- Two of these hold the ends of a fixed 3 mm pin on which a servo's gear turns: 3,000 a year.
- Each goes into a blind hole in aluminium, 4.5 mm across and 3 mm deep, reamed for 2.5 mm. Datum: the face round that hole, z outwards.
- The lower seat must grip the pin's foot, ground to 3.02. The upper one must slide over the other end, 2.98, when the cover goes on.
- The gear's end, or a shim against it, runs at z 0.55 and needs a thrust face 0.05 mm short of it. Its body is 5 mm across at the tooth roots and turns at up to 800 rpm, greased.
- Round the lower seat there is a turning bell, 9.6 mm inside.
- Side load up to about 190 N at a stall.

The seat does two jobs: it locates the pin in soft aluminium, and gives the gear a face to run on. Steel on aluminium would wear, so it is phosphor bronze, turned and reamed from bar.

The body is 4.52 mm across for a press fit of 0.02, and 2.5 mm long, so it ends clear of the hole's floor. A flange 0.5 mm thick stops it at the right depth and is the thrust face. At 6 mm across it covers the gear's body out past the tooth roots, and stays well inside the bell.

One bore of 3.00 mm serves both ends, because the pin carries the difference: its foot is pressed, its other end slides. Pressing the body into its hole closes the bore by about 0.01 mm, so the sliding end keeps about 0.01 mm of play, and the foot is gripped by about 0.03. With the flange, less its chamfer, the bore bears over 2.7 mm, so 190 N presses with 190/(2.7 x 3) = 23 MPa. Chamfers of 0.3 mm lead the body into its hole and the pin into the bore.

The model, in CadQuery:

```python
"""Pin seat."""

import cadquery as cq

LEAD_IN = 0.3  # chamfer of the body's end and of the bore's mouth
PRESS = 0.02
PIN_D, BUSH_D, FLANGE_D = 3, 4.5, 6
BUSH_L, BUSH_FLANGE_T = 2.5, 0.5

result = (
    cq.Workplane("XY")
    .circle((BUSH_D + PRESS) / 2)
    .extrude(-BUSH_L)
    .faces("<Z")
    .edges()
    .chamfer(LEAD_IN)
    .union(cq.Workplane("XY").circle(FLANGE_D / 2).extrude(BUSH_FLANGE_T))
    .cut(cq.Workplane("XY", origin=(0, 0, -BUSH_L)).circle(PIN_D / 2).extrude(BUSH_L + BUSH_FLANGE_T))
    .faces(">Z")
    .edges(cq.selectors.RadiusNthSelector(0))
    .chamfer(LEAD_IN)
)
```
